This housing carries the jaw pivots of a pneumatic gripper and encloses its greased drive. Origin: centre of the open lower face, mm.

- Pivot bushes 14 x 8 at x ±28, z 23.5, front and back; 3 kN each.
- Jaw forks run outside, 46.2 apart, with 0.5 shims.
- Inside, cranks of radius 15 with eyes of radius 8 carry rollers 8 x 27.4, which enter from the back at x ±28.5, z 38.5; plugs of 8.5 with 10.5 x 1.2 heads follow.
- Rubber pads 17 x 8 x 6, inner faces at x ±36.4, z 38.5.
- Two guide blocks, 36.9 wide and 49.7 high, backs at y ±20.8 with corners rounded to 5, push sideways with 5.2 kN.
- A link 67 x 10.2 rises through the top.
- Cylinder at z 52: M5 at ±28.5/±18, 3 mm dowels at ±22.5/18.
- Cover below: M4 at ±39/±17.
- Front: M2.5 at x ±22.7, z 48.25.

Yearly need: 600.

Most of the drive goes in through the open face, so the case is hollowed from there, out of 7075-T6. The seats of opposite bushes are reamed in line to H7, then the part is hard anodised with these seats, the roller and dowel holes and the threads masked. A coat 0.03 mm thick would narrow a bore by about 0.03 mm, and H7 allows the seats only 0.018 mm.

The outside is 89 x 45 x 52 mm. The main room is 82 x 27.8 mm, which leaves the rollers 0.4 mm of end play and makes the side walls 8.6 mm thick. That takes the full 8 mm of a bush, and the M5 threads fit into the same walls. The two at the back open into the roller holes 9.25 mm down, but their screws reach only 8.5 mm deep and so clear the plugs by 0.75 mm.

In the middle the room widens to bays of 37 x 42 mm. Their ends take the sideways push of the guide blocks, so the 1.5 mm skin behind the blocks doesn't have to. A slot of 67.6 x 20 mm through the roof lets the link rise.

Grooves in the end walls hold the rubber pads and leave 2.1 mm of wall. The roller holes have a shallow counterbore, so that the plugs' heads end below the surface.

CAD program (CadQuery, mm):

```python
"""Gear case."""

from math import cos, radians, sin
import cadquery as cq

DEPTH = 45
BREAK = 0.3  # chamfer on edges and mouths
PITCH = {2.5: 0.45, 3: 0.5, 4: 0.7, 5: 0.8, 6: 1}
TIE_X, TIE_Y = 28.5, 18  # M5 screws that tie the cylinder to the gear case
DOWEL_D = 3
DOWEL_X = 22.5
DOWEL_IN = 5.5
RELIEF_L = 67.6
RELIEF_W = 20
RELIEF_R = 4.5
CASE_W, CASE_H, CASE_R, SHOULDER = 89, 52, 4, 5
PIVOT_X, PIVOT_Z = 28, 23.5
ROOM_L, ROOM_W, ROOM_H, ROOM_R = 82, 27.8, 47, 5.2
LOFT_L, LOFT_W, LOFT_H = 70, 21, 50.5  # upper part of the room
BAY_L, BAY_W, BAY_H = 37, 42, 50  # the bays line up the guide blocks and take their side load
PIVOT_BUSH_D = 14
SUNK_IN = 0.2
ENTRY_D = 8.5
ENTRY_HEAD_D = 10.5
ENTRY_HEAD_H = 1.2
PAD_H = 8
PAD_T = 6
TIE_THREAD, TIE_DRILL = 11, 14
COVER_THREAD, COVER_DRILL = 10, 12.5
CORNER_X = 39
SCREW_Y = 17
BUFFER_SET = 0.4
CRANK_R = 15  # upright with the jaws parallel
EYE_R = 8
OVERCLOSE = 3
BRACKET_Z = -0.5
BRACKET_SCREW_X = 22.7
BRACKET_PITCH = 6.5
BRACKET_THREAD, BRACKET_DRILL = 6.2, 7.3
SIDES = (1, -1)


def crank_pin(jaw):
    """The right roller at this jaw angle: x from the centre line, z from the pivots."""
    return PIVOT_X - CRANK_R * sin(radians(jaw)), CRANK_R * cos(radians(jaw))


PAD_X, PAD_Z = crank_pin(-OVERCLOSE)[0] + EYE_R - BUFFER_SET, PIVOT_Z + CRANK_R


def four(x, y):
    return [(i * x, j * y) for i, j in ((1, 1), (-1, 1), (-1, -1), (1, -1))]


def pair(x, y):
    return [(s * x, y) for s in SIDES]


TIES = four(TIE_X, TIE_Y)
DOWELS = pair(DOWEL_X, TIE_Y)
CORNER_SCREWS = four(CORNER_X, SCREW_Y)
ENTRIES = pair(TIE_X, PIVOT_Z + CRANK_R)

TOP = cq.Workplane("XY", origin=(0, 0, CASE_H))
BOTTOM = cq.Workplane(cq.Plane((0, 0, 0), (1, 0, 0), (0, 0, -1)))


def wall(face):
    """The workplane on the front (-1) or back (1) wall, facing out, with z upward."""
    return cq.Workplane(cq.Plane((0, face * DEPTH / 2, 0), (-face, 0, 0), (0, face, 0)))


def rounded(length, width, height, radius):
    """A block on the XY plane with rounded upright edges."""
    return (
        cq.Workplane("XY")
        .box(length, width, height, centered=(True, True, False))
        .edges("|Z")
        .fillet(radius)
    )


def tapped(part, plane, points, size, thread, drilled):
    return (
        part.copyWorkplane(plane)
        .pushPoints(points)
        .hole(size - PITCH[size], drilled)
        .pushPoints(points)
        .hole(size, thread)
    )


case_front = (
    cq.Workplane("XY")
    .box(CASE_W, 2 * DEPTH, CASE_H, centered=(True, True, False))
    .edges("|Y and >Z")
    .chamfer(SHOULDER)
)

# the room lengthened by a groove in each end wall
pad_seats = rounded(2 * (PAD_X + PAD_T), ROOM_W, PAD_H, ROOM_R).translate((0, 0, PAD_Z - PAD_H / 2))

case = (
    rounded(CASE_W, DEPTH, CASE_H, CASE_R)
    .faces("<Z or >Z")
    .edges()
    .chamfer(BREAK)
    .intersect(case_front)
)
for length, width, height in ((ROOM_L, ROOM_W, ROOM_H), (LOFT_L, LOFT_W, LOFT_H), (BAY_L, BAY_W, BAY_H)):
    case = case.cut(rounded(length, width, height, ROOM_R))
case = case.cut(rounded(RELIEF_L, RELIEF_W, CASE_H, RELIEF_R)).cut(pad_seats)

for face in SIDES:  # seats of the pivot bushes
    case = (
        case.copyWorkplane(wall(face))
        .pushPoints(pair(PIVOT_X, PIVOT_Z))
        .cskHole(PIVOT_BUSH_D, PIVOT_BUSH_D + 2 * BREAK, 90, DEPTH / 2)
    )
case = (
    case.copyWorkplane(wall(1))
    .pushPoints(ENTRIES)
    .cboreHole(ENTRY_D, ENTRY_HEAD_D + SUNK_IN, ENTRY_HEAD_H + SUNK_IN, DEPTH / 2)
)
case = tapped(case, TOP, TIES, 5, TIE_THREAD, TIE_DRILL)
case = (
    case.copyWorkplane(TOP)
    .pushPoints(DOWELS)
    .hole(DOWEL_D - 0.2, DOWEL_IN + 1.5)
    .pushPoints(DOWELS)
    .cskHole(DOWEL_D - 0.01, DOWEL_D - 0.01 + 2 * BREAK, 90, DOWEL_IN + 0.5)
)
case = tapped(case, BOTTOM, CORNER_SCREWS, 4, COVER_THREAD, COVER_DRILL)
case = tapped(
    case,
    wall(-1),
    pair(BRACKET_SCREW_X, CASE_H + BRACKET_Z - BRACKET_PITCH / 2),
    2.5,
    BRACKET_THREAD,
    BRACKET_DRILL,
)

result = case
```
